On top of a vehicle's turning mast, a small bridge carries the two bearing blocks of a tilting spray head. The datum is the mast's axis, with y along the tilt axis. The blocks' feet stand 28 mm below the tilt axis, each on two M4 screws at x ±6; those of the right block are at y -73, those of the left at y 65, and the left one must slide 2 mm along y to take up end play. The mast's hub, 32 mm across, is screwed on below by four M4 on a 23 mm circle. A servo case, 40.4 mm long in x and 20 high, reaches in from the right end to y -60, between 4.8 and 24.8 mm below the feet. At each end of its travel the 1.2 kg head lands on the bridge's long upper edges, 25 mm from the axis in x and rounded to about 5 mm, with up to 230 N. It is outdoors and wet. Five a year.

Stiffness matters more than strength here: if the bridge bends, the two bearings no longer line up. A channel gives that with little metal, so I fold 5052 sheet of 2.28 mm down 22 mm along both long sides and across the left end. The right end stays open, because the servo comes in there. At 50 mm outside width the channel is 45.4 mm inside and takes the 40.4 mm case.

The long bends are also the end stops. With an inside radius of 2.5 mm they are rounded to 4.8 mm outside, and a landing head presses on a corner that the upright flange backs directly, not on flat sheet.

The right block and the mast's hub get round 4.5 mm holes. The left block gets two slots with 2 mm of travel. The sheet runs from y -79 to 88. Laser and press brake make it with three bends.

The model, in CadQuery:

```python
"""Platform. The origin lies on the top face, where the blocks stand, in the middle of the sheet's length: 4.5 mm from the mast's axis toward +y."""

import math
import cadquery as cq

MAST_HUB_PCD = 23
PLATFORM_W, PLATFORM_H, PLATFORM_T, PLATFORM_R, PLATFORM_Y = 50, 22, 2.28, 2.5, (-79, 88)
BLOCK_T = 14
BLOCK_Y = (72, -80)
BLOCK_FEET = 6
BLOCK_SLIDE = 2
CLEAR = {2.5: 2.9, 3: 3.4, 4: 4.5, 5: 5.5, 6: 6.6, 8: 9, 10: 11}  # clearance holes by thread


def round_about(radius, count, start=0):
    return [(radius * math.cos(a), radius * math.sin(a)) for a in (math.radians(start + 360 * k / count) for k in range(count))]


def fold(middle, length, out, up, t, r, leg):
    """A square flange. middle: the middle of the line where its outer face leaves the flat, running toward out; leg: its height outside."""
    s = math.sqrt(0.5)
    return (
        cq.Workplane(cq.Plane(middle, out, cq.Vector(out).cross(cq.Vector(up))))
        .moveTo(0, 0)
        .threePointArc(((r + t) * s, (r + t) * (1 - s)), (r + t, r + t))
        .lineTo(r + t, leg)
        .lineTo(r, leg)
        .lineTo(r, r + t)
        .threePointArc((r * s, r + t - r * s), (0, t))
        .close()
        .extrude(length / 2, both=True)
    )


BLOCK_SCREWS = [(x, y - math.copysign(BLOCK_T / 2, y)) for y in BLOCK_Y for x in (-BLOCK_FEET, BLOCK_FEET)]
PLATFORM_MID = sum(PLATFORM_Y) / 2

# the flat between the bends
x1 = PLATFORM_W / 2 - PLATFORM_R - PLATFORM_T
y0 = PLATFORM_Y[0] - PLATFORM_MID
y1 = PLATFORM_Y[1] - PLATFORM_MID - PLATFORM_R - PLATFORM_T
platform = (
    cq.Workplane("XY", origin=(0, y0, -PLATFORM_T))
    .box(2 * x1, y1 - y0, PLATFORM_T, centered=(True, False, False))
)

# flanges, shortened by the corner reliefs
side_end = y1 - PLATFORM_T
for middle, length, out in (
    ((-x1, (y0 + side_end) / 2, 0), side_end - y0, (-1, 0, 0)),
    ((x1, (y0 + side_end) / 2, 0), side_end - y0, (1, 0, 0)),
    ((0, y1, 0), 2 * (x1 - PLATFORM_T), (0, 1, 0)),
):
    platform = platform.union(fold(middle, length, out, (0, 0, -1), PLATFORM_T, PLATFORM_R, PLATFORM_H))

# holes and slots, measured from the mast's axis
result = (
    platform
    .faces(">Z").workplane(origin=(0, -PLATFORM_MID, 0))
    .pushPoints(BLOCK_SCREWS[2:] + round_about(MAST_HUB_PCD / 2, 4, 45))
    .hole(CLEAR[4])
    .faces(">Z").workplane(origin=(0, -PLATFORM_MID, 0))
    .pushPoints(BLOCK_SCREWS[:2])
    .slot2D(BLOCK_SLIDE + CLEAR[4], CLEAR[4], 90)
    .cutBlind(-PLATFORM_T)
)
```
